An arm on an exercise glove carries the pull from a driven joint over the knuckle to a hinge. This part is the arm's −z half; the split plane is z = 0. The driven axle is the origin, with x forward and y away from the hand.

- A steel blade 2 mm thick and 6.2 wide, centred at y −0.9, enters the arm and ends at x 27.5. It has a 2 mm hole at x 18.6, through which the other half brings a 1.7 mm thread-forming screw.
- The gearbox fills a radius of 13.5 mm.
- Hinge: 2.5 mm pin at (90, −33.5). The link's hood, 9.8 mm wide inside, swings over the arm's end.
- The other half has pegs 1.8 mm across and 2 long at (49.2, −1.1), (72.4, −9.3) and (89, −25.8). The halves are glued together before the blade goes in.
- Leave 10 mm free above the middle of the straight line from axle to hinge, for the bent knuckle.
- The whole arm carries 0.93 N m. 10,000 a year.

A straight arm would strike the bent knuckle, so this one runs level from the root and then curves down on a 50 mm inner radius. Midway it clears the line from axle to hinge by nearly 12 mm.

Glass-filled nylon keeps it light and stiff. The arm is about 10 mm deep and, with both halves, 9 wide. Just beyond the blade, 930 N mm on a section modulus of about 102 mm³ at the rounded back gives 9.1 MPa.

The moulding is close to solid round the blade, where the load enters, and hollow beyond it with 1.9 mm walls. This saves weight and avoids a thick section along most of the length. The blade's pocket has 0.12 mm play.

The screw forms its thread in a 1.36 mm hole, and three sockets take the other half's pegs. The end is rounded about the hinge at a 10.2 mm radius so that the hood can swing over it. All openings face the split plane or run along z, so a plain two-part mould is enough.

The model, in build123d:

```python
"""Long arch case."""

import math
from build123d import *

DRAFT = 1  # degrees on moulded faces
LEAD_IN = 0.3  # chamfer of the hinge's bore and of the pegs' ends
PILOT = 0.8  # of a thread-forming screw's diameter
SMALL_SCREW_D = 1.7
SMALL_HEAD_ROOM = 3.5
SLIP = 0.12
TANG_T = 2
TANG_W = 6.2
TANG_OFF = -0.9
TANG_L = 27.5
ARCHES = {"long": ((43, 50), (44, 62), 65), "medium": ((39, 50), (40, 62), 65), "short": ((30, 40), (32, 52), 44)}
ARCH_ROOT, ARCH_INNER, ARCH_BACK, ARCH_HALF = 15.2, -5.4, 4.6, 4.5
ARCH_BACK_EDGE, ARCH_INNER_EDGE, ARCH_WALL = 3.6, 1, 1.9
ARCH_SCREW_X = 18.6
ARCH_HEAD_SUNK = 1.9
HINGE_IN, HINGE_HUB, HINGE_D, HINGE_PLAY, TIP_ANGLE = 1.8, 2.9, 2.5, 0.2, 62
PEG_D, PEG_L, PEG_SHARES = 1.8, 2, (0.1, 0.5, 0.88)


def polar(r, angle, centre=(0, 0)):
    return centre[0] + r * math.cos(math.radians(angle)), centre[1] + r * math.sin(math.radians(angle))


def tan(angle):
    return math.tan(math.radians(angle))


def outline(*steps):
    """A flat face through points; a pair (middle, end) in place of a point is an arc."""
    with BuildSketch() as sketch:
        with BuildLine():
            here = steps[0]
            for step in (*steps[1:], steps[0]):
                if isinstance(step[0], tuple):
                    ThreePointArc(here, *step)
                    here = step[1]
                elif math.dist(here, step) > 1e-6:
                    Line(here, step)
                    here = step
        make_face()
    face = sketch.face()
    return face if face.normal_at().Z > 0 else -face


def rectangle(x0, x1, y0, y1):
    return outline((x0, y0), (x1, y0), (x1, y1), (x0, y1))


def prism(face, z0, z1, draft=0.0):
    """The face raised from z0 to z1, narrowing toward z1 by the draft."""
    with BuildPart() as raised:
        extrude(face, abs(z1 - z0), dir=(0, 0, 1), taper=draft)
    solid = raised.solid()
    return Pos(0, 0, z0) * (solid if z1 > z0 else solid.mirror(Plane.XY))


def post(at, d, z0, z1, draft=DRAFT):
    """A round boss or core pin, d across at z0 and narrowing toward z1."""
    plane = Plane((at[0], at[1], z0), x_dir=(1, 0, 0), z_dir=(0, 0, z1 - z0))
    high = abs(z1 - z0)
    return Solid.make_cone(d / 2, d / 2 - high * tan(draft), high, plane) if draft else Solid.make_cylinder(d / 2, high, plane)


def lead_in(at, d, z, way):
    """The chamfer of a bore whose mouth lies at z, and which runs on up (way 1) or down (way -1)."""
    return post(at, d + 2 * LEAD_IN, z, z + way * (LEAD_IN + 0.1), 45)


def turned(*steps):
    """A profile of (radius, z) turned about Z."""
    with BuildPart() as part:
        revolve(Plane.XZ * outline(*steps), Axis.Z)
    return part.solid()


def arch_centres(size):
    (inner_x, inner_r), (back_x, back_r), _ = ARCHES[size]
    return (inner_x, ARCH_INNER - inner_r), (back_x, ARCH_BACK - back_r)


def hinge_of(size):
    """The top hinge's place, the direction of the back's normal there, and its distance from the back."""
    (_, inner_r), (_, back_r), angle = ARCHES[size]
    inner, back = arch_centres(size)
    at = polar(inner_r + HINGE_IN, 90 - angle, inner)
    return at, math.degrees(math.atan2(at[1] - back[1], at[0] - back[0])), back_r - math.dist(at, back)


def arch_band(size, start, inset, short):
    """Steps round the arch's side from x = start to `short` degrees before the hinge, taken in by inset: the inner edge's, then the back's."""
    (inner_x, inner_r), (back_x, back_r), angle = ARCHES[size]
    inner, back = arch_centres(size)
    low, high = 90 - angle + short, hinge_of(size)[1] + short
    return ([(start, ARCH_INNER + inset), (inner_x, ARCH_INNER + inset), (polar(inner_r + inset, (90 + low) / 2, inner), polar(inner_r + inset, low, inner))],
            [polar(back_r - inset, high, back), (polar(back_r - inset, (90 + high) / 2, back), (back_x, ARCH_BACK - inset)), (start, ARCH_BACK - inset)])


def arch_pegs(size):
    (_, inner_r), _, angle = ARCHES[size]
    return [polar(inner_r + 4.7, 90 - share * angle, arch_centres(size)[0]) for share in PEG_SHARES]


size = "long"
side = -1

hinge, normal, reach = hinge_of(size)
inner_r, (inner, _) = ARCHES[size][0][1], arch_centres(size)
low, high = arch_band(size, ARCH_ROOT, 0, 0)
tip = normal - 90 + TIP_ANGLE  # the tip is a sector about the hinge, which the hood slides over
with BuildPart() as half:
    add(prism(outline(*low, polar(reach, tip, hinge), (polar(reach, (tip + normal) / 2, hinge), high[0]), *high[1:]), 0, ARCH_HALF, DRAFT))
    for is_back, radius in ((True, ARCH_BACK_EDGE), (False, ARCH_INNER_EDGE)):
        rim = [e for e in half.faces().sort_by(Axis.Z)[-1].edges() if e.length > 15]
        fillet([e for e in rim if (math.dist(tuple(e @ 0.5)[:2], inner) > inner_r + 4 if e.geom_type != GeomType.LINE else (e @ 0.5).Y > -2) == is_back], radius)
    add(post(hinge, 2 * HINGE_HUB, 0, ARCH_HALF))
    low, high = arch_band(size, TANG_L + ARCH_WALL, ARCH_WALL, 4.5)
    hollow = prism(outline(*low, *high), 0, ARCH_HALF - ARCH_WALL, 15)
    add(hollow.cut(*[post(at, PEG_D + 2.4, 0, ARCH_HALF, -DRAFT) for at in arch_pegs(size)]), mode=Mode.SUBTRACT)
    add(prism(rectangle(ARCH_ROOT - 1, TANG_L + 0.3, TANG_OFF - (TANG_W + SLIP) / 2, TANG_OFF + (TANG_W + SLIP) / 2), -1, (TANG_T + SLIP) / 2), mode=Mode.SUBTRACT)
    add([post(hinge, HINGE_D + HINGE_PLAY, 0, ARCH_HALF, 0), lead_in(hinge, HINGE_D + HINGE_PLAY, ARCH_HALF, -1)], mode=Mode.SUBTRACT)
    screw = (ARCH_SCREW_X, TANG_OFF)
    if side > 0:
        add(post(screw, SMALL_SCREW_D + 0.25, 0, ARCH_HALF, 0), mode=Mode.SUBTRACT)
        add(post(screw, SMALL_HEAD_ROOM, ARCH_HALF - ARCH_HEAD_SUNK, ARCH_HALF + 1, 0), mode=Mode.SUBTRACT)
        add([turned((0, 0), (PEG_D / 2, 0), (PEG_D / 2, LEAD_IN - PEG_L), (PEG_D / 2 - LEAD_IN, -PEG_L), (0, -PEG_L)).moved(Pos(*at)) for at in arch_pegs(size)])
    else:
        add(post(screw, PILOT * SMALL_SCREW_D, 0, ARCH_HALF, 0), mode=Mode.SUBTRACT)
        add([post(at, PEG_D + SLIP, 0, PEG_L + 0.5, 0) for at in arch_pegs(size)], mode=Mode.SUBTRACT)
        mirror(about=Plane.XY, mode=Mode.REPLACE)

result = half.part
```
